Obstacle radars look out from the front and rear crossbars of a drone's landing gear. One bracket design should serve both ends. Datum: the crossbar's axis at its middle, x along the bar, -y the way the radar looks, z up.

- Two clamps on the bar have flat undersides at z = -12.5, reaching y = ±19.5, with M4 threads at (±33, ±15).
- Obstacle radar: 64 mm wide, 66 mm high, 95 g. Its back stands at y = -28 and its centre at z = 41. Two M3 threads, 44 mm apart, are level with the centre.
- Its lead leaves the back at z = 27.
- At the front only, a 75 g ground radar hangs below, with M3 threads at (17, -12) and (-17, 12).
- Nothing may stand in front of the obstacle radar.
- Vibration and wash water; 600 a year.

Two flat faces at right angles call for a bent sheet: 2 mm 5052, cut by laser and bent once with a 2 mm inside radius. The alloy takes that bend without cracking.

The floor lies under the clamps, with its upper side at z = -12.5 and its lower side at -14.5, so it meets clamps and ground radar directly. It is 86 mm wide to take the clamp screws at ±33. The upright stands at y = -26 to -28, 6.5 mm clear of the clamps, and rises to z = 68.

Between z = 4 and 14 the upright narrows from 86 to 60 mm, and above that the 64 mm radar hides it from the front. A 10 mm hole passes the lead.

The ground radar's two holes are cut in every bracket and stay empty at the rear. That costs almost nothing, and leaves one part to stock. Tumbling takes off the burrs before anodising.

CAD program (build123d, mm):

```python
"""Radar bracket. Origin on the crossbar's axis."""

from build123d import *

RADAR_W = 64
RADAR_Z = 41
RADAR_SCREW = 44
BRACKET_T, BRACKET_R, BRACKET_W, BRACKET_FRONT, BRACKET_BACK, BRACKET_TOP = 2, 2, 86, -26, 23, 68
BAR_CLAMP_X = 33
BAR_CLAMP_PITCH = 30
BRACKET_FLOOR = -12.5
GROUND_RADAR_SCREW = (34, -12)
CLEAR = {2.5: 2.9, 3: 3.4, 4: 4.5, 5: 5.5, 6: 6.6, 8: 8.4}
DOWN = (0, 0, -1)
MINUS_Y = (0, -1, 0)
ON_BASE = (Align.CENTER, Align.CENTER, Align.MIN)
SIDES = (-1, 1)


def facing(point, way):
    return Plane(origin=Vector(point), z_dir=Vector(way)).location


def drill(points, d, depth, way=DOWN):
    with Locations(*[facing(p, way) for p in points]):
        Cylinder(d / 2, depth, align=ON_BASE, mode=Mode.SUBTRACT)


def at_z(points, z):
    return [(tuple(p)[0], tuple(p)[1], z) for p in points]


def outline(points, plane=Plane.XY, radius=0.0, inset=0.0):
    """A closed outline, drawn in by inset and with its corners rounded."""
    points = [tuple(p)[:2] for p in points]
    if sum(a[0] * b[1] - a[1] * b[0] for a, b in zip(points, points[1:] + points[:1])) < 0:
        points.reverse()
    with BuildSketch(plane) as sketch:
        Polygon(*points, align=None)
        if inset:
            offset(amount=-inset, kind=Kind.INTERSECTION)
        if radius:
            fillet(sketch.vertices(), radius)
    return sketch.sketch


def near(sketch, *points):
    return [sketch.vertices().sort_by_distance(tuple(Vector(p)))[0] for p in points]


BRACKET_FLOOR_HOLES = [(i * BAR_CLAMP_X, j * BAR_CLAMP_PITCH / 2) for i in SIDES for j in SIDES]
GROUND_RADAR_HOLES = [(i * GROUND_RADAR_SCREW[0] / 2, i * GROUND_RADAR_SCREW[1]) for i in SIDES]
RADAR_HOLES = [(i * RADAR_SCREW / 2, RADAR_Z) for i in SIDES]
BRACKET_LEAD_HOLE = (0, RADAR_Z - 14, 10)


def bracket_face():
    return [(BRACKET_W / 2, 4), (RADAR_W / 2 - 2, 14), (RADAR_W / 2 - 2, BRACKET_TOP - 4), (RADAR_W / 2 - 6, BRACKET_TOP)]


floor = BRACKET_FLOOR
with BuildPart() as part:
    with BuildSketch(Plane.YZ) as section:
        Polygon((BRACKET_BACK, floor), (BRACKET_FRONT, floor), (BRACKET_FRONT, BRACKET_TOP), (BRACKET_FRONT - BRACKET_T, BRACKET_TOP),
                (BRACKET_FRONT - BRACKET_T, floor - BRACKET_T), (BRACKET_BACK, floor - BRACKET_T), align=None)
        fillet(near(section, (BRACKET_FRONT, floor)), BRACKET_R)
        fillet(near(section, (BRACKET_FRONT - BRACKET_T, floor - BRACKET_T)), BRACKET_R + BRACKET_T)
    extrude(amount=BRACKET_W / 2, both=True)
    half = bracket_face()
    extrude(outline([(half[0][0], -20), *half, *[(-x, z) for x, z in half[::-1]], (-half[0][0], -20)], Plane.XZ), 60, both=True, mode=Mode.INTERSECT)
    drill(at_z(BRACKET_FLOOR_HOLES, floor), CLEAR[4], BRACKET_T)
    drill(at_z(GROUND_RADAR_HOLES, floor), CLEAR[3], BRACKET_T)
    drill([(x, BRACKET_FRONT, z) for x, z in RADAR_HOLES], CLEAR[3], BRACKET_T, MINUS_Y)
    drill([(BRACKET_LEAD_HOLE[0], BRACKET_FRONT, BRACKET_LEAD_HOLE[1])], BRACKET_LEAD_HOLE[2], BRACKET_T, MINUS_Y)

result = part.part
```
